- What it is for: lift at the starboard front corner of a subsea vehicle, at least 70 kg net at 3,000 m, and a footing for a tubular guard.
- Measure from the lift axis, the centre plane and the underside of the buoyancy pack.
- It joins the pack's core on a flat side face 1,060 mm out. That face is 660 mm high and ends 2,060 mm ahead.
- Behind it is a thruster duct whose front edge is 1,845 mm ahead.
- Inboard of 1,060 mm, ahead of the core, a folding detector needs its space.
- Limits: 2,900 mm ahead and 1,575 mm out.
- The guard's foot lies on top at height 660, with two M12 bolts: one 1,945 ahead and 1,130 out, one 2,085 ahead and 1,320 out.
- Ropes and the ship's side may brush past.
- Yearly number: 1.

The detector takes the middle, so the nose reaches forward past the core like a bracket. It runs from 1,885 to 2,610 mm ahead, 40 mm clear of the duct, and from 1,060 to 1,450 mm out.

It is syntactic foam of 450 kg/m³, sawn from a cast block and routed. About 0.15 m³ lifts some 87 kg.

Only its rear 175 mm is glued to the core. That is 0.115 m² of joint for a 68 kg block. Even at 3 g the block's weight puts less than 0.1 MPa on the glue.

Top and bottom slope towards a front face 305 mm high, and slanting facets take off the long outer edges, where a rope would drag. The front face keeps its inner upright edge square, but the outer one has a 150 mm round. Left square, 115 mm of sharp foam would stand at the very corner that ropes and the ship's side brush past, where it would catch and chip. The slanting edge that runs on above it, 130 mm long, would be nearly as sharp at 96°. A 40 mm round would still leave the top of that slanting edge at 96°; this one opens it to 133° or more, and costs less than 1 kg of lift. The upright edge at the thruster has a 40 mm round.

Foam can't hold a thread. Two holes, 25 mm across and 50 mm deep, take bonded metal inserts for the guard's bolts.

The part in CadQuery (millimetres):

```python
"""Foam nose."""

import cadquery as cq

PACK_H = 660
PACK_Y = 1450
CORE_Y = 1060
SHOULDER, BILGE = (50, 160), 70  # chamfers along the sides
NOTCH_X = (1390, 1885)
NOTCH_BLEND = 40
NOSE_BLEND = 150  # wide enough to blunt the slanting edges above and below it too
NOSE_X, NOSE_KNEES, NOSE_TIP_Z, NOSE_SHOULDER = 2610, (2190, 2140), (230, 535), 120
INSERT_D, INSERT_L, GUARD_INSERTS = 25, 50, [(1945, -1130), (2085, -1320)]

NOSE_SECTION = [(NOTCH_X[1], 0), (NOSE_KNEES[0], 0), (NOSE_X, NOSE_TIP_Z[0]), (NOSE_X, NOSE_TIP_Z[1]), (NOSE_KNEES[1], PACK_H), (NOTCH_X[1], PACK_H)]


def facet(point, along, across):
    """A plane that looks out of the foam."""
    return cq.Plane(origin=point, xDir=along, normal=cq.Vector(along).cross(cq.Vector(across)))


SIDE_FACETS = [facet((0, -PACK_Y, PACK_H - SHOULDER[1]), (1, 0, 0), (0, *SHOULDER)), facet((0, -PACK_Y, BILGE), (1, 0, 0), (0, -1, 1))]
NOSE_FACETS = [
    *SIDE_FACETS,
    facet((NOSE_KNEES[1], SHOULDER[0] - PACK_Y, PACK_H), (NOSE_X - NOSE_KNEES[1], 0, NOSE_TIP_Z[1] - PACK_H), (0, SHOULDER[0], NOSE_SHOULDER)),
    facet((NOSE_KNEES[0], -PACK_Y, BILGE), (NOSE_X - NOSE_KNEES[0], 0, NOSE_TIP_Z[0]), (0, -1, 1)),
]

part = (
    cq.Workplane("XZ", origin=(0, -CORE_Y, 0))
    .polyline(NOSE_SECTION)
    .close()
    .extrude(PACK_Y - CORE_Y)
    .edges("|Z and <X and <Y")
    .fillet(NOTCH_BLEND)
    .edges("|Z and >X and <Y")
    .fillet(NOSE_BLEND)
)
for plane in NOSE_FACETS:
    part = part.cut(cq.Workplane(plane).rect(8000, 8000).extrude(1000))

inserts = (
    cq.Workplane("XY", origin=(0, 0, PACK_H))
    .pushPoints(GUARD_INSERTS)
    .circle(INSERT_D / 2)
    .extrude(-INSERT_L)
)

result = part.cut(inserts)
```
